- Closes the rear of a robot joint's motor and holds the shaft's rear bearing.
- Datum: the housing's rear face, 84.4 mm across with a 69 mm bore; forward is into the motor. Angles run anticlockwise as seen from the motor.
- Bearing 25 × 37 × 7 mm, front face 6.5 mm forward. A wave spring behind it needs 1 mm and pushes with 200 N.
- The windings end 4 mm forward of the datum and are 47 mm across inside. Their lead comes out at 0°, 31 to 40 mm from the axis, up to 7.6 mm wide.
- Behind: a 1.5 N m brake on three M2.5 screws on a 60.5 mm circle, at 30°, 150° and 270°, and a 29 mm hub on the shaft.
- Three M3 pillars on a 76 mm circle, at 60°, 180° and 300°, and two M2.5 screws, 36.2 mm from the axis toward 90° and 7.5 mm to either side, pass into the housing.
- Eighteen M3 cap screws on a 78.5 mm circle, every 20° from 10°, must pass from behind.
- 2400 a year.

To keep the motor short, the bearing goes inside the windings. A boss 43 mm across leaves 2 mm to their 47 mm bore and carries a 37 mm seat 8 mm deep, for bearing and spring. A lip 1.5 mm thick backs the spring, with a 32 mm hole that clears the shaft.

The bearing must line up with the one at the motor's front. A spigot of 68.98 mm centres the plate in the housing's 69 mm bore, and I turn spigot and seat in one clamping, from 6061. The spigot ends 2.5 mm forward, 1.5 mm short of the windings.

The rim is 3 mm thick. Eighteen notches 6 mm wide let the 5.5 mm screw heads and their key through. They stop 1.8 mm outside the spigot, so it stays whole there. A 10 mm slot passes the motor's lead.

The brake's threads lie inside the spigot, where the plate is 5.5 mm thick.

CAD program (CadQuery, mm):

```python
"""Large bearing plate. The datum, the housing's rear face, lies at Z = -62; +Z points forward into the motor, and +X to its lead at 0°."""

import math
import cadquery as cq

CLEAR = {2.5: 2.9, 3: 3.4}

BEARING_D, BEARING_WIDTH = 37, 7  # 6805
BEARING_BOSS = 43
TIE_NOTCH = 6

d, stator_d = 85, 69
ties, tie_circle = 18, d - 6.5
pillar_circle, brake_d = 76, 66
rear_bearing = -55.5
housing_end = rear_bearing - 6.5
back = housing_end - 3
height = rear_bearing - back
HEAT_SPOTS = [(-7.5, 36.2), (7.5, 36.2)]

r, spigot, floor = d / 2 - 0.3, stator_d / 2 - 0.01, rear_bearing - BEARING_WIDTH - 1
bore, boss, step = BEARING_D / 2, BEARING_BOSS / 2, housing_end + 2.5

plate = (
    cq.Workplane("XZ")
    .polyline([
        (bore, rear_bearing - 0.5), (bore + 0.5, rear_bearing),
        (boss - 0.3, rear_bearing), (boss, rear_bearing - 0.3),
        (boss, step),
        (spigot - 0.3, step), (spigot, step - 0.3),
        (spigot, housing_end),
        (r - 0.3, housing_end), (r, housing_end - 0.3),
        (r, back + 0.5), (r - 0.5, back),
        (16, back), (16, floor), (bore, floor),
    ])
    .close()
    .revolve(360, (0, 0, 0), (0, 1, 0))
)

# Width of the slot for the stator's lead outlet, and the radius at which its round end is centred.
width, lead_r = 10, stator_d / 2 + 0.5
lead_slot = (
    cq.Workplane("XY", origin=(0, 0, back))
    .center(lead_r + 10, 0)
    .slot2D(20 + width, width)
    .extrude(height)
)

# Where the gear's screws and their key pass the bearing plate; the two beside the motor's leads open along their slot.
pitch = 360 / ties
tie_notches = (
    cq.Workplane("XY", origin=(0, 0, back))
    .polarArray(tie_circle / 2 + 5, 1.5 * pitch, 360 - 3 * pitch, ties - 2)
    .slot2D(10 + TIE_NOTCH, TIE_NOTCH)
    .extrude(height)
)
x = tie_circle / 2 * math.cos(math.radians(pitch / 2))
y = tie_circle / 2 * math.sin(math.radians(pitch / 2))
lead_notches = (
    cq.Workplane("XY", origin=(0, 0, back))
    .pushPoints([(x + 5, y), (x + 5, -y)])
    .slot2D(10 + TIE_NOTCH, TIE_NOTCH)
    .extrude(height)
)

pillar_holes = (
    cq.Workplane("XY", origin=(0, 0, back))
    .polarArray(pillar_circle / 2, 180, 360, 3)
    .circle(CLEAR[3] / 2)
    .extrude(height)
)
heat_holes = (
    cq.Workplane("XY", origin=(0, 0, back))
    .pushPoints(HEAT_SPOTS)
    .circle(CLEAR[2.5] / 2)
    .extrude(height)
)
brake_holes = (
    cq.Workplane("XY", origin=(0, 0, back))
    .polarArray((brake_d - 5.5) / 2, 30, 360, 3)
    .circle(2.5 / 2)
    .extrude(height)
)

result = (
    plate.cut(lead_slot)
    .cut(tie_notches)
    .cut(lead_notches)
    .cut(pillar_holes)
    .cut(heat_holes)
    .cut(brake_holes)
)
```
